Inside a robot joint, an absolute encoder's read head must hang 0.8 mm above a magnet ring, and the leads that leave the hollow shaft need clamping just above it. Design the carrier for both.

All positions are from the shaft axis. Three posts with M4 threads stand at radius 51.5 mm, at 45°, 180° and 315°. The read head is Ø56, fits under the carrier and has M3 threads at (0, ±23) and (±17.5, 0). The second pair also takes the screws of the lead clamp on top. A plastic guide ring, Ø26, sits in the carrier's centre and steadies the shaft.

A circuit board lies 15 mm below. Its plugs and leads rise between the posts and must stay reachable. The leads may tug with 10 N. The carrier can be up to 3 mm thick. Three per robot, 900 a year; dry, enclosed, up to about 70 °C.

The plugs below need open space, so the carrier covers only the read head and reaches the posts with three arms. It is a flat blank of 2 mm 5052-H32 aluminium, laser cut and tumbled to take off the burrs.

The centre is a Ø56 disc, the size of the read head, with a Ø26.2 hole for the guide ring. Each arm is 11 mm wide and ends round its Ø4.5 post hole. The inner corners between arms and disc have a 3 mm radius.

Four Ø3.4 holes serve the read head. Two hold the head itself. The other two let the clamp's screws pass through into the head, so the clamp needs no threads in thin sheet.

Stiffness matters because of the 0.8 mm gap. With 10 N shared by three arms, each 23.5 mm long outside the disc, the centre moves 3.3 × 23.5³ / (3 × 70,000 × 7.3) = 0.03 mm.

The part in OpenSCAD (millimetres):

```openscad
// Heavy cable plate. A three-armed plate that carries the absolute encoder under it and the cable grip on top.

$fn = 96;

eps = 0.01;

clearance_3 = 3.4;
clearance_4 = 4.5;
plate_t = 2;
arm_w = 10;
post_angles = [45, 180, 315];

tube_r = 12;
ring_r = 24;
post = 4;
post_r = 51.5;

function polar(r, angle) = [r * cos(angle), r * sin(angle)];

// Places on a circle; the first lies at the angle start.
function ring(r, count, start) = [for (k = [0 : count - 1]) polar(r, start + 360 * k / count)];

grip_spots = ring(tube_r + 5.5, 2, 0);
post_spots = [for (angle = post_angles) polar(post_r, angle)];
reader_spots = ring(ring_r - 1, 2, 90);

module holes(spots, d) {
    for (spot = spots)
        translate([spot.x, spot.y, -eps])
            cylinder(d = d, h = plate_t + 2 * eps);
}

module outline() {
    offset(r = -3) offset(delta = 3) {
        circle(ring_r + 4);
        for (angle = post_angles)
            rotate(angle)
                hull() {
                    circle(d = arm_w + post - 3);
                    translate([post_r, 0]) circle(d = arm_w + post - 3);
                }
    }
}

module spider() {
    difference() {
        linear_extrude(plate_t) outline();
        holes([[0, 0]], 2 * (tube_r + 1.1));
        holes(post_spots, clearance_4);
        holes(concat(reader_spots, grip_spots), clearance_3);
    }
}

spider();
```
